We need the shaft for the two driven lower rolls of a ring bender, 300 a year. The roll overhangs in front. Distances run rearward from the roll's back face.

- Roll: bore 40 H7, 85 long, 12 mm keyway, 3.5 mm chamfer at the back; an M24 nut clamps it through an 8 mm washer
- Front lip seal, 65: 1 to 9
- Loose ring, 65 outside, bore 50.1 with a 3.5 mm chamfer in front: 10 to 15
- Tapered bearings 33110, bore 50: 15 to 41 and 130 to 156, then tab washer MB10 and lock nut KM10
- Rear lip seal, 45: 173 to 181
- Gear hub, bore 40: 183 to 253, two opposite 12 mm keyways, held by a washer and an M10 screw

Half the cylinder's force, 57.7/2 = 28.9 kN, acts up to 45 mm in front of the datum. Torque is 530/2 = 265 N m, reversing, at 19.4 rpm. Scale and dust surround the front end.

The customers' 40 mm bore puts the weakest places just in front of the collar that the roll bears on. The ground undercut there is 39.4 mm, and 28.9 kN × 41 mm = 1.18 kN m gives about 200 MPa, reversed at every turn. The keyseat's end, 7.5 mm in front of the collar, is weaker still: 28.9 kN × 37.5 mm = 1.08 kN m on the 5360 mm³ that the keyseat leaves also gives about 200 MPa, at a sharper corner. I therefore turn the shaft from 42CrMo4, with 4 mm fillets on both sides of the collar, and have it gas nitrided all over but for the threads. The front one fits under the roll's 3.5 mm chamfer; the loose ring bridges the rear one, so the bearing gets a flat shoulder.

The collar is 65 mm across and 10 long, and the front seal runs on it. Behind it the seats step down, from 50 to 45 to 40, so bearings, nut and gear all go on from the rear.

The roll's seat is 84 mm long, 1 mm less than the bore, so the nut clamps the roll and not the shaft. Its keyseat runs out at the front and stops 7.5 mm before the collar, clear of the fillet. At its end a notch factor of about 2 on the full section's 172 MPa makes 345 MPa. Quenched and tempered 42CrMo4 bears hardly more than that for good, and induction hardening of the fillets would not reach this end. Nitriding covers it too, and adds about a third at such a notch. That reserve is still unproven, so a nitrided shaft must pass a rotating bending test with 1.3 × 1.08 = 1.4 kN m at this place before the series.

CAD program (FreeCAD, mm):

```python
"""Lower shaft. z runs rearward, and z = 0 lies 29 behind the roll's back face."""

import math
import FreeCAD as App
import Part
from FreeCAD import Vector


def tan(degrees):
    return math.tan(math.radians(degrees))


ORIGIN = Vector(0, 0, 0)
UP = Vector(0, 0, 1)
PITCH = {4: 0.7, 5: 0.8, 6: 1, 8: 1.25, 10: 1.5, 12: 1.75, 24: 3}
KEYS = {12: (4, 4, 2.5, 1.8), 19: (6, 6, 3.5, 2.8), 24: (8, 7, 4, 3.3), 30: (8, 7, 4, 3.3), 35: (10, 8, 5, 3.3),
        40: (12, 8, 5, 3.3), 50: (14, 9, 5.5, 3.8)}  # DIN 6885: width, height, depth in shaft, depth in hub
KEY_CORNER = 0.5
SLIP = 0.02
TIGHT = 0.015
SNUG = 0.01
CENTRE_HOLES = {2: 4.25, 2.5: 5.3, 4: 8.5}  # DIN 332 A: pilot and mouth
END_THREAD, END_THREAD_L, END_CONE = 10, 20, 13  # in a shaft's end, behind a cone for the centre
LOWER_SEAT = 40
ROLL_Y = -122
OUTER_T = 30
INNER_T = 11
HUB_L = 16
SPACERS = (14, 11.5, 10.5)  # wide, middle, narrow: grooves of 10.5, 36, 40.5 and 52 for stock of 10, 35, 40 and 50
GROOVE = HUB_L + sum(SPACERS)
INNER_Y = ROLL_Y + OUTER_T + GROOVE
COLLAR_Y, COLLAR_END, COLLAR_D, SHOULDER_R = INNER_Y + INNER_T, -19, 65, 4
CLAMP_T = 8
NOSE_Y = -148
NOSE_D = 24
JOURNAL = 50
TAPER_W = 26
TAPER_YS = (-14, 127)
LOCK_END = 140
SEAL_LAND = 45
ROLL_KEY_Y = -75
ROLL_KEY_L = 77
TAB_SLOT = (20, 7, 3)
NOSE_END, SEAT_Y, JOURNAL_END, TAB_SLOT_Y = ROLL_Y + 3, ROLL_Y + CLAMP_T + 1, TAPER_YS[1] - 3, LOCK_END - 6.5
GEAR_Y = 154
GEAR_SEAT = 40
GEAR_KEY_L = 63
WHEEL_L = 70
TWIN_KEYS = (0, 180)
LOWER_END, GEAR_KEY_Y = GEAR_Y + WHEEL_L - 1, GEAR_Y + WHEEL_L / 2


def outline(points):
    """A half section to revolve about z, from (radius, z) points; a third number rounds a square corner."""
    corners = [Vector(p[0], 0, p[1]) for p in points]
    edges, here = [], corners[0]
    for i in range(1, len(points)):
        corner = corners[i]
        if len(points[i]) == 3:
            radius = points[i][2]
            back = (corners[i - 1] - corner).normalize() * radius
            on = (corners[i + 1] - corner).normalize() * radius
            middle = corner + (back + on) * (1 - math.sqrt(0.5))
            edges.append(Part.LineSegment(here, corner + back).toShape())
            edges.append(Part.Arc(corner + back, middle, corner + on).toShape())
            here = corner + on
        else:
            edges.append(Part.LineSegment(here, corner).toShape())
            here = corner
    edges.append(Part.LineSegment(here, corners[0]).toShape())
    return Part.Face(Part.Wire(edges))


def centre_hole(z, pilot):
    """DIN 332 A, in the lower end of a shaft along z."""
    mouth = CENTRE_HOLES[pilot]
    depth = 2 * pilot + 1
    return [(0, z + depth + 0.3 * pilot), (pilot / 2, z + depth),
            (pilot / 2, z + (mouth - pilot) / 2 / tan(30)), (mouth / 2, z)]


def end_thread(z):
    """The thread for an end washer, behind a cone for the centre; the core hole runs three pitches further."""
    core, end = END_THREAD - PITCH[END_THREAD], END_THREAD_L + 3 * PITCH[END_THREAD]
    return [(END_CONE / 2, z), (END_THREAD / 2, z - (END_CONE - END_THREAD) / 2 / tan(30)),
            (END_THREAD / 2, z - END_THREAD_L), (core / 2, z - END_THREAD_L),
            (core / 2, z - end), (0, z - end - 0.3 * core)]


def lead_in(d, z, way, depth=1):
    """A cone of 20 degrees at the edge of a seat that runs on from z, up (way 1) or down."""
    return [(d / 2 - depth, z), (d / 2, z + way * depth / tan(20))][::way]


def undercut(d, shoulder, way, radius=0.8):
    """DIN 509 E, 0.3 deep, for the grinding wheel, on a seat that runs on from its shoulder."""
    floor = d / 2 - 0.3
    return [(floor, shoulder, radius), (floor, shoulder + way * (radius + 0.6)),
            (d / 2, shoulder + way * (radius + 1.7))][::way]


def waist(d, z0, z1):
    """Eases a shaft between two journals."""
    return [(d / 2, z0), (d / 2 - 0.4, z0 + 1.5), (d / 2 - 0.4, z1 - 1.5), (d / 2, z1)]


def slot(d, middle, length, width, depth):
    """A round-ended slot in the +x side of a shaft along z."""
    x, r = d / 2 - depth, width / 2
    low, high = middle - length / 2 + r, middle + length / 2 - r
    a, b = Vector(x, -r, low), Vector(x, -r, high)
    c, e = Vector(x, r, high), Vector(x, r, low)
    wire = Part.Wire([
        Part.LineSegment(a, b).toShape(),
        Part.Arc(b, Vector(x, 0, high + r), c).toShape(),
        Part.LineSegment(c, e).toShape(),
        Part.Arc(e, Vector(x, 0, low - r), a).toShape(),
    ])
    room = Part.Face(wire).extrude(Vector(2 * depth, 0, 0))
    return room.makeFillet(KEY_CORNER, [edge for edge in room.Edges if edge.CenterOfMass.x < x + 0.001])


def keyseat(d, middle, length):
    """DIN 6885 A."""
    return slot(d, middle, length, KEYS[d][0], KEYS[d][2])


def roll_keyseat(seat):
    """Middle and length of the roll's keyseat, which runs out through the front of the seat and stops short of the fillet."""
    run_out = KEYS[seat][0]
    return ROLL_KEY_Y - run_out / 2, ROLL_KEY_L + run_out


# M24 nose, keyed roll seat (g6), collar with a wide hardened fillet on each side, two journals (m6),
# M50 x 1.5 for the lock nut, seal land and keyed tail
neck = NOSE_D - 1.5 * PITCH[NOSE_D]
seat_d = LOWER_SEAT - SLIP
journal_d = JOURNAL + TIGHT
tail_d = GEAR_SEAT + SNUG
edge = 2

section = [
    *centre_hole(NOSE_Y, 4),
    (NOSE_D / 2 - edge, NOSE_Y), (NOSE_D / 2, NOSE_Y + edge),
    (NOSE_D / 2, NOSE_END), (neck / 2, NOSE_END + (NOSE_D - neck) / 2), (neck / 2, SEAT_Y, 1.6),
    (seat_d / 2 - 1, SEAT_Y), (seat_d / 2, SEAT_Y + 1),
    *undercut(seat_d, COLLAR_Y, -1, SHOULDER_R),
    *lead_in(COLLAR_D, COLLAR_Y, 1, 0.5),
    (COLLAR_D / 2, COLLAR_END),
    *undercut(journal_d, COLLAR_END, 1, SHOULDER_R),
    *waist(journal_d, TAPER_YS[0] + TAPER_W, TAPER_YS[1] - TAPER_W),
    (journal_d / 2, JOURNAL_END),
    (JOURNAL / 2 - 1.25, JOURNAL_END), (JOURNAL / 2 - 1.25, TAPER_YS[1]),
    (JOURNAL / 2, TAPER_YS[1]), (JOURNAL / 2, LOCK_END - 1), (JOURNAL / 2 - 1, LOCK_END),
    (SEAL_LAND / 2, LOCK_END),
    *lead_in(SEAL_LAND, GEAR_Y, -1, 0.5),
    *undercut(tail_d, GEAR_Y, 1),
    (tail_d / 2, LOWER_END - edge), (tail_d / 2 - edge, LOWER_END),
    *end_thread(LOWER_END),
]
part = outline(section).revolve(ORIGIN, UP, 360)

part = part.cut(keyseat(LOWER_SEAT, *roll_keyseat(LOWER_SEAT)))
part = part.cut(slot(JOURNAL, TAB_SLOT_Y, *TAB_SLOT))  # for the tab washer
gear_keyseat = keyseat(GEAR_SEAT, GEAR_KEY_Y, GEAR_KEY_L)
for turn in TWIN_KEYS:
    part = part.cut(gear_keyseat.rotated(ORIGIN, UP, turn))

result = part
Part.show(result)
```
